- Cover for the rear half of a hinged warehouse robot.
- Datum: floor under the axle; x rearward, z up.
- Chassis below z 46: 622 wide, tail at x 458, bowed R570.
- Supports, M5, tops at z 227: (98, ±250) and (256, ±146).
- Battery with handle reaches z 224 between x 232 and 404.
- Tyres belong to the front half: radius 80 about x 0, z 80, y 265 to 313. This half swings ±3.7° about an axis across at x 0, z 168. The front cover has like arches, so its open edge begins over the tyres at z 164, 3.5 ahead of the axle; it lies 2.9 ahead at z 232 and 4.2 at its top, z 267.
- A round lift carrier, radius 229, rises through the top.
- Openings: charging window 96 x 44 at z 85 in the tail; lights 76 x 14 at z 86 on both rear corners; a 12 mm plugged hole at z 104 on each side.
- 1,000 a year, indoors, knocked now and then.

The battery decides the height. With 3 mm of wall over its handle at z 224 and 3 of air, the deck lies at z 230. ABS takes knocks, and injection moulding forms deck, tower, arches and openings together. The walls lean 2 degrees for draft, and slides make the openings in the sides and tail. Behind its lip each arch is hollow, and reaches 6 mm further back at axle height than at the foot, so a slide in the core forms it and draws forward, toward the open end, before the core leaves.

The swing decides the arches. At the wheel's centre, 88 below the hinge, this cover moves 88 x tan 3.7° = 5.7 mm toward the tyre. I bore the arches to a radius of 84 and set them 3 back, so the gap behind the tyre is 7 and 1.3 remains.

The arches cut away the foot beside the axle, so the two covers meet only from z 164 up. Above the deck the edge leans back again, because the tower's halves close up when the hinge swings the other way. The seam is tightest at z 232, 64 above the hinge: of its 5.75 mm it loses 64 x tan 3.7° = 4.14 at full swing, and 1.6 remains.

The carrier's opening has a radius of 234. A fine line runs up each flank.

CAD program (build123d, mm):

```python
"""Rear shell."""

import functools
import math
from build123d import *

BODY_X, BODY_Y, BOW_R, CORNER_R = 458, 311, 570, 100  # plan at the shell's foot
SHELL_Z, SHELL_T, LEAN = 46, 3, 2
SEAM = 4.5  # the seam's edge, drawn down to the shell's foot, lies so far from the axle; the arches cut it away below z 164
SEAM_LEAN = 0.5
SEAM_TOP = 4.2  # above the deck it opens again, as the hinge swings the tower's halves together
JOINT_LINE_X, JOINT_LINE_Z, JOINT_LINE_W, JOINT_LINE_DEEP = 226, 104, 1.2, 0.4  # up each flank of the rear shell
DECK_FRONT, DECK_REAR, SWEEP_FROM, SWEEP_TO = 210, 230, -75, 88
SHOULDER = [(312, (464, 571, 101, 176), (459, 571, 101, 197)),
            (298, (415, 590, 92, 196), (445, 557, 87, 217)),
            (283, (310, 700, 70, DECK_FRONT), (430, 542, 72, DECK_REAR))]
TOWER_Y, TOWER_FRONT, TOWER_KNEE, TOWER_R, TOWER_FOOT, TOWER_LEAN = 243, -308, -118, 286, 170, 1.2
TOWER_TOP, TOWER_MOUTH = 267, 234
NOSE_X, NOSE_Y, NOSE_TOP = -439, 69, 217
WELL_X, WELL_SIZE, WELL_Z, WELL_MOUTH, SCANNER_X = -388.5, (92, 128), 208, (78, 76), -399
ARCH_R, ARCH_BORE, ARCH_Y = 100, 84, 316
ARCH_SHIFT = 3  # the rear shell's bore stands back, to clear the tyre as the hinge swings
FACET_Y, FACET_Z, SLOT_Y, SLOT_Z, SLOT_EYE = 66, 157, 31, 161, (52, 16)
PANEL_TURN = 15.9
PANEL_Z = 147
PANEL_W = 130
PANEL_H = 49
RELIEF_R = 55
RELIEF_DEEP = 3
BEZEL_Z = 106
BEZEL_W = 46
BEZEL_H = 42
CUP_X = -145
CUP_Z = 153
CUP_D = 48
FRONT_LIGHT_TURN, FRONT_LIGHT_Z, FRONT_LIGHT_W, FRONT_LIGHT_H = 49, 114, 15, 96
REAR_LIGHT_TURN, REAR_LIGHT_Z, REAR_LIGHT_W, REAR_LIGHT_H = 52, 86, 76, 14
PLUG_TURN, PLUG_Z, PLUG_D = 83, 104, 12
DECK_SCREW_X, DECK_SCREW_Y, WELL_SCREW_X, WELL_SCREW_Y = 98, 250, -409, 55
SLEEVE_D = 7.5  # a steel sleeve under each shell screw takes its clamping force
REAR_POST_X = 256
REAR_POST_Y = 146
DOCK_Z, DOCK_W, DOCK_H = 85, 96, 44  # window of the charge contacts
WHEEL_R = 80
CAST_DRAFT = 2
MODULE = 2.5
CARRIER_R = 229
LOBE_R = 53
RING_TEETH = 174
PINION_TEETH = 20
PINION_R = MODULE * (RING_TEETH + PINION_TEETH) / 2
PINION_TURN = 7 * 360 / RING_TEETH  # it stands seven teeth to the right of the nose, so that its motor lies across the middle
UP = (0, 0, 1)
SIDES = (-1, 1)


def tan(degrees):
    return math.tan(math.radians(degrees))


def level(z):
    return Plane.XY.offset(z)


def facing(point, out=UP):
    """A place whose z axis points along out."""
    return Location(Plane(point, x_dir=(0, 1, 0) if abs(out[0]) > 0.9 else (1, 0, 0), z_dir=out))


def turned(profile):
    """A solid of revolution about z from (radius, z) points."""
    with BuildPart() as p:
        with BuildSketch(Plane.XZ):
            with BuildLine():
                Polyline(*profile, close=True)
            make_face()
        revolve(axis=Axis.Z)
    return p.part


def sink(points, out, steps):
    """Cuts a stepped hole at each point of the part being built. steps: (diameter, depth) from the face inward."""
    tool = turned([(0, 0), *((d / 2, -depth) for d, depth in steps), (0, -steps[-1][1])])
    with Locations(*[facing(point, out) for point in points]):
        add(tool, mode=Mode.SUBTRACT)


def drilled(points, d, depth, out=UP):
    sink(points, out, [(d, 0), (d, depth)])


def block(w, d, z0, z1, r=2, centre=(0, 0)):
    return drafted(rounded(w, d, r, centre), z0, z1, 0)


def drafted(sketch, z0, z1, draft=CAST_DRAFT):
    """A sketch at z0, drawn to z1 and narrowing on the way."""
    face = sketch.face()
    with BuildPart() as p:
        extrude(face if face.normal_at().Z > 0 else -face, amount=abs(z1 - z0), taper=draft)
        if z1 < z0:
            mirror(about=Plane.XY, mode=Mode.REPLACE)
    return Pos(0, 0, z0) * p.part


def rounded(w, h, r, centre=(0, 0), turn=0):
    with BuildSketch() as s:
        with Locations(centre):
            if 2 * r < min(w, h):
                RectangleRounded(w, h, r, rotation=turn)
            else:
                Circle(r)
    return s.sketch


def disc(r, centre=(0, 0)):
    return rounded(2 * r, 2 * r, r, centre)


def bowed(half_x, half_y, bow, corner):
    """A plan with straight sides, bowed ends and round corners."""
    x = half_x - bow + math.sqrt(bow ** 2 - half_y ** 2)
    with BuildSketch() as s:
        with BuildLine():
            for end in SIDES:
                ThreePointArc((end * x, -end * half_y), (end * half_x, 0), (end * x, end * half_y))
                Line((end * x, end * half_y), (-end * x, end * half_y))
        make_face()
        fillet(s.vertices(), corner)
    return s.sketch


def corner_centre(half_x, half_y, bow, corner):
    return half_x - bow + math.sqrt((bow - corner) ** 2 - (half_y - corner) ** 2), half_y - corner


def leaning(z):
    """How far the wall has leant in at that height."""
    return (z - SHELL_Z) * tan(LEAN)


def wall(inset, z0, z1):
    """All that lies inside the leaning wall, less inset, between two heights."""
    i = inset + leaning(z0)
    return drafted(bowed(BODY_X - i, BODY_Y - i, BOW_R - i, CORNER_R - i), z0, z1, LEAN)


CORNER_X, CORNER_Y = corner_centre(BODY_X, BODY_Y, BOW_R, CORNER_R)


def shoulder_line(half_y, front, rear, inset=0.0, drop=0.0):
    """One line round the shoulder, as its edges in front, its sweep on each side, and its edges behind."""
    y, ends = half_y - inset, []
    for end, (half_x, bow, corner, z), x in ((-1, front, SWEEP_FROM), (1, rear, SWEEP_TO)):
        half_x, bow, corner, z = half_x - inset, bow - inset, corner - inset, z - drop
        cx, cy = corner_centre(half_x, y, bow, corner)
        turn = math.asin(cy / (bow - corner))
        place = lambda a, side: (end * (cx + corner * math.cos(a)), side * (cy + corner * math.sin(a)), z)
        a, b, c = math.pi / 2, (turn + math.pi / 2) / 2, turn
        ends.append([Edge.make_line((x, end * -y, z), place(a, -end)),
                     Edge.make_three_point_arc(place(a, -end), place(b, -end), place(c, -end)),
                     Edge.make_three_point_arc(place(c, -end), (end * half_x, 0, z), place(c, end)),
                     Edge.make_three_point_arc(place(c, end), place(b, end), place(a, end)),
                     Edge.make_line(place(a, end), (x, end * y, z))])
    low, high, third = front[3] - drop, rear[3] - drop, (SWEEP_TO - SWEEP_FROM) / 3
    sweeps = [Edge.make_bezier(*[(SWEEP_FROM + k * third, side * y, (low, high)[k // 2]) for k in range(4)]) for side in SIDES]
    return ends[0], sweeps, ends[1]


def roof(inset=0.0, drop=0.0):
    """All that lies under the shoulder and the deck."""
    lines = [shoulder_line(*row, inset, drop) for row in SHOULDER]
    half_y, front, rear = SHOULDER[0]
    lines.insert(0, shoulder_line(half_y + 8, (front[0] + 8, front[1] + 8, front[2] + 8, 0), (rear[0] + 8, rear[1] + 8, rear[2] + 8, 0)))
    wires = [Wire([*front, sweeps[0], *rear, sweeps[1]]) for front, sweeps, rear in lines]
    front, sweeps, rear = lines[-1]
    decks = [Face(Wire([*edges, Edge.make_line(edges[-1] @ 1, edges[0] @ 0)])) for edges in (front, rear)]
    faces = [Face(wires[0]), *Shell.make_loft(wires[:2], True).faces(), *Shell.make_loft(wires[1:]).faces(),
             *decks, Face.make_surface_from_curves(*sweeps)]
    return Solid(Shell(faces)).fix()


def tower_plan(inset):
    """The tower round the lift, and the nose that runs from it to the scanner."""
    back = math.sqrt(TOWER_R ** 2 - TOWER_Y ** 2)
    with BuildSketch() as s:
        with BuildLine():
            Polyline((back, TOWER_Y), (TOWER_KNEE, TOWER_Y), (NOSE_X, NOSE_Y), (NOSE_X, -NOSE_Y), (TOWER_KNEE, -TOWER_Y), (back, -TOWER_Y))
            ThreePointArc((back, -TOWER_Y), (TOWER_R, 0), (back, TOWER_Y))
        make_face()
        fillet(s.vertices(), 12)
        if inset:
            offset(amount=-inset)
    return s.sketch


def ahead_of_tower(inset, z):
    """The room above z in front of the tower."""
    x = TOWER_FRONT + inset
    with BuildPart() as p:
        with BuildSketch(Plane.XZ):
            Polygon((-500, z), (x, z), (x + 100 * tan(TOWER_LEAN), z + 100), (-500, z + 100), align=None)
        extrude(amount=TOWER_Y, both=True)
    return p.part


SLOT_BACK = NOSE_X + 4.2  # inside of the wall behind the slot


def on_axle(side):
    return facing((0, 0, WHEEL_R), (0, side, 0))


@functools.cache
def skin():
    """Both shells as one solid: wall, shoulder, deck, tower, nose with its well, and wheel arches."""
    with BuildPart() as p:
        add(wall(0, SHELL_Z, TOWER_TOP))
        add(roof(), mode=Mode.INTERSECT)
        add(drafted(tower_plan(0), TOWER_FOOT, TOWER_TOP, TOWER_LEAN) - ahead_of_tower(0, NOSE_TOP))
        add(drafted(rounded(*WELL_SIZE, 8, (WELL_X, 0)), NOSE_TOP, WELL_Z), mode=Mode.SUBTRACT)
        with BuildSketch(level(WHEEL_R)):
            with BuildLine():
                ThreePointArc((ARCH_R, ARCH_Y - 11), (ARCH_R - 3.5, ARCH_Y - 3), (ARCH_R - 11, ARCH_Y))
                Polyline((ARCH_R - 11, ARCH_Y), (ARCH_BORE - 2, ARCH_Y - 1), (ARCH_BORE - 2, ARCH_Y - 20), (ARCH_R, ARCH_Y - 20), (ARCH_R, ARCH_Y - 11))
            make_face()
            mirror(about=Plane.XZ)
        revolve(axis=Axis((0, 0, WHEEL_R), (0, 1, 0)))
        split(bisect_by=level(SHELL_Z))
    return p.part


@functools.cache
def room():
    """What the shells enclose."""
    with BuildPart() as p:
        add(wall(SHELL_T, SHELL_Z - 1, TOWER_TOP))
        add(roof(1.2, SHELL_T), mode=Mode.INTERSECT)
        add(drafted(tower_plan(SHELL_T), TOWER_FOOT, TOWER_TOP - SHELL_T, TOWER_LEAN) - ahead_of_tower(SHELL_T - 0.6, NOSE_TOP - SHELL_T))
        add(drafted(rounded(WELL_SIZE[0] + 26, WELL_SIZE[1] + 6, 11, (WELL_X - 10, 0)), NOSE_TOP, WELL_Z - SHELL_T), mode=Mode.SUBTRACT)
        add(drafted(rounded(40, 2 * (SLOT_Y + SHELL_T), 3, (SLOT_BACK - 20, 0)), WELL_Z, SLOT_Z - SHELL_T, 1), mode=Mode.SUBTRACT)
    return p.part


def arch_hollow(side):
    """The inside of a wheel arch."""
    r = ARCH_R - SHELL_T
    with BuildPart() as p:
        with BuildSketch(Plane.XZ):
            with BuildLine():
                ThreePointArc((r, ARCH_Y - 11), (r - 2.6, ARCH_Y - 5.4), (r - 8, ARCH_Y - 3.3))
                Polyline((r - 8, ARCH_Y - 3.3), (0, ARCH_Y + 1), (0, ARCH_Y - 16), (r + 0.2, ARCH_Y - 16), (r, ARCH_Y - 11))
            make_face()
        revolve(axis=Axis.Z)
    return on_axle(side) * p.part


def beyond_seam(end):
    """All that lies past the shell's open end."""
    top = TOWER_TOP + 100
    x = lambda z: end * (SEAM - (z - SHELL_Z) * tan(SEAM_LEAN))
    with BuildPart() as p:
        with BuildSketch(Plane.XZ):
            with BuildLine():
                Polyline((x(-50), -50), (x(top), top), (-end * 600, top), (-end * 600, -50), close=True)
            make_face()
        extrude(amount=500, both=True)
    return p.part


def seam_flare(end):
    """What a shell gives up at its open end, above the deck."""
    x = SEAM - (DECK_REAR + 2 - SHELL_Z) * tan(SEAM_LEAN)
    with BuildPart() as p:
        with BuildSketch(Plane.XZ):
            with BuildLine():
                Polyline((0, DECK_REAR + 2), (end * x, DECK_REAR + 2), (end * SEAM_TOP, TOWER_TOP + 1), (0, TOWER_TOP + 1), close=True)
            make_face()
        extrude(amount=TOWER_Y + 1, both=True)
    return p.part


def looking(x, y, z, turn):
    return Location(Plane((x, y, z), x_dir=(-math.sin(math.radians(turn)), math.cos(math.radians(turn)), 0),
                          z_dir=(math.cos(math.radians(turn)), math.sin(math.radians(turn)), 0)))


PANEL_AT = {side: looking(BOW_R - BODY_X, 0, PANEL_Z, 180 - side * PANEL_TURN) for side in SIDES}
BEZEL_AT = looking(BOW_R - BODY_X, 0, BEZEL_Z, 180)
CUP_AT = {side: looking(CUP_X, 0, CUP_Z, side * 90) for side in SIDES}
FRONT_LIGHT_AT = {side: looking(-CORNER_X, side * CORNER_Y, FRONT_LIGHT_Z, 180 - side * FRONT_LIGHT_TURN) for side in SIDES}
REAR_LIGHT_AT = {side: looking(CORNER_X, side * CORNER_Y, REAR_LIGHT_Z, side * REAR_LIGHT_TURN) for side in SIDES}
PLUG_AT = {side: looking(CORNER_X, side * CORNER_Y, PLUG_Z, side * PLUG_TURN) for side in SIDES}
DOCK_AT = looking(BODY_X - BOW_R, 0, DOCK_Z, 0)
PANEL = (BOW_R, PANEL_Z, PANEL_W, PANEL_H, 8)
RIGHT_PANEL = (*PANEL, RELIEF_DEEP)
BEZEL = (BOW_R, BEZEL_Z, BEZEL_W, BEZEL_H, 7)
CUP = (BODY_Y, CUP_Z, CUP_D, CUP_D, CUP_D / 2)
FRONT_LIGHT = (CORNER_R, FRONT_LIGHT_Z, FRONT_LIGHT_W, FRONT_LIGHT_H, FRONT_LIGHT_W / 2 - 0.5)
REAR_LIGHT = (CORNER_R, REAR_LIGHT_Z, REAR_LIGHT_W, REAR_LIGHT_H, REAR_LIGHT_H / 2 - 0.5)
PLUG = (CORNER_R, PLUG_Z, PLUG_D, PLUG_D, PLUG_D / 2 - 0.1)
DOCK = (BOW_R, DOCK_Z, DOCK_W, DOCK_H, 8)
WINDOWS = {-1: [(BEZEL_AT, BEZEL), (PANEL_AT[-1], PANEL), (PANEL_AT[1], RIGHT_PANEL), *((where[side], size) for where, size in ((CUP_AT, CUP), (FRONT_LIGHT_AT, FRONT_LIGHT)) for side in SIDES)],
           1: [(DOCK_AT, DOCK), *((where[side], size) for where, size in ((REAR_LIGHT_AT, REAR_LIGHT), (PLUG_AT, PLUG)) for side in SIDES)]}
DECK_SCREWS = {-1: [(-DECK_SCREW_X, side * DECK_SCREW_Y, DECK_FRONT) for side in SIDES] + [(WELL_SCREW_X, side * WELL_SCREW_Y, WELL_Z) for side in SIDES],
               1: [(x, side * y, DECK_REAR) for x, y in ((DECK_SCREW_X, DECK_SCREW_Y), (REAR_POST_X, REAR_POST_Y)) for side in SIDES]}
SLOT_EYE_Z = SLOT_Z + 3 + SLOT_EYE[1] / 2


def window_outline(size, grow, stretch=0):
    """stretch: how much wider it is on one side."""
    _, _, w, h, r, *scallops = size
    with BuildSketch() as s:
        for deep in scallops:
            add(disc(RELIEF_R + grow, (stretch / 2, RELIEF_R - h / 2 - deep)))
            split(bisect_by=Plane.XZ)
        add(rounded(w + abs(stretch) + 2 * grow, h + 2 * grow, r + grow, (stretch / 2, 0)))
        if scallops:
            fillet(s.vertices().sort_by_distance((stretch / 2, -h / 2, 0))[:2], RELIEF_R / 2 - grow)
    return s.sketch


def slide_way(place):
    """The axis, x or y, along which a window's slide leaves the mould."""
    out = Plane(place).z_dir
    return Vector(round(out.X / math.sqrt(2)), round(out.Y / math.sqrt(2)), 0)


def opening(place, size, reach=16):
    """A window through the wall."""
    # One edge is bevelled along the slide's way
    way, draft = slide_way(place), reach * tan(1)
    shift = reach * way.dot(Plane(place).x_dir) / way.dot(Plane(place).z_dir)
    inner = math.sqrt((skin_at(size) - SHELL_T) ** 2 - (size[2] / 2) ** 2) - 0.3
    with BuildPart() as p:
        for z, sketch in ((inner, window_outline(size, 0)), (inner + reach, window_outline(size, draft, shift))):
            with BuildSketch(Plane(Location((0, 0, z), (-LEAN, 0, 0)))):
                add(sketch)
        loft(ruled=True)
    return place * p.part


def carrier_plan(inset):
    """The carrier's outline, with the lobe for the pinion."""
    big, small, blend = CARRIER_R - inset, LOBE_R - inset, 12 + inset
    x = ((small + blend) ** 2 - (big + blend) ** 2 - PINION_R ** 2) / (2 * PINION_R)
    centre, lobe = Vector(x, math.sqrt((big + blend) ** 2 - x ** 2)), Vector(-PINION_R, 0)
    a, b = centre.normalized() * big, lobe + (centre - lobe).normalized() * small
    with BuildSketch() as s:
        with BuildLine():
            ThreePointArc((a.X, -a.Y), (big, 0), a)
            RadiusArc(a, b, blend)
            ThreePointArc(b, (-PINION_R - small, 0), (b.X, -b.Y))
            RadiusArc((b.X, -b.Y), (a.X, -a.Y), blend)
        make_face()
    return s.sketch.rotate(Axis.Z, -PINION_TURN)


def shell_blank(end):
    """A shell before it is hollowed: its half of the skin with every opening."""
    with BuildPart() as p:
        add(skin())
        add([beyond_seam(end), seam_flare(end)], mode=Mode.SUBTRACT)
        add(drafted(carrier_plan(CARRIER_R - TOWER_MOUTH), TOWER_TOP - 8, TOWER_TOP + 1, 0), mode=Mode.SUBTRACT)
        add([Pos(ARCH_SHIFT * (end > 0), 0) * on_axle(side) * turned([(0, 290), (ARCH_BORE, 290), (ARCH_BORE, 330), (0, 330)]) for side in SIDES], mode=Mode.SUBTRACT)
        add([opening(place, size) for place, size in WINDOWS[end]], mode=Mode.SUBTRACT)
        for x, y, z in DECK_SCREWS[end]:
            drilled([(x, y, z + 1)], SLEEVE_D - 0.08, 6)
        if end > 0:
            add(block(JOINT_LINE_W, 3 * BODY_Y, JOINT_LINE_Z, DECK_REAR, 0.1, (JOINT_LINE_X, 0)) - wall(JOINT_LINE_DEEP, SHELL_Z, TOWER_TOP), mode=Mode.SUBTRACT)
        else:
            add(drafted(rounded(*WELL_MOUTH, 4, (SCANNER_X + 7, 0)), WELL_Z - 6, WELL_Z + 1, 0), mode=Mode.SUBTRACT)
            facet = drafted(rounded(60, 2 * FACET_Y, 1, (NOSE_X - 32, 0)), WELL_Z, FACET_Z, 1) - wall(1, FACET_Z - 5, NOSE_TOP)
            add(facet, mode=Mode.SUBTRACT)
            add(drafted(rounded(40, 2 * SLOT_Y, 1, (NOSE_X - 19.6, 0)), WELL_Z, SLOT_Z, 1), mode=Mode.SUBTRACT)
            add(looking(0, 0, SLOT_EYE_Z, 180) * block(*SLOT_EYE, -SLOT_BACK - 3, -NOSE_X + 3, 4), mode=Mode.SUBTRACT)
    return p.part


def skin_at(size):
    return size[0] - leaning(size[1])


with BuildPart() as p:
    add(shell_blank(1))
    add([room(), *map(arch_hollow, SIDES)], mode=Mode.SUBTRACT)

result = p.part
```
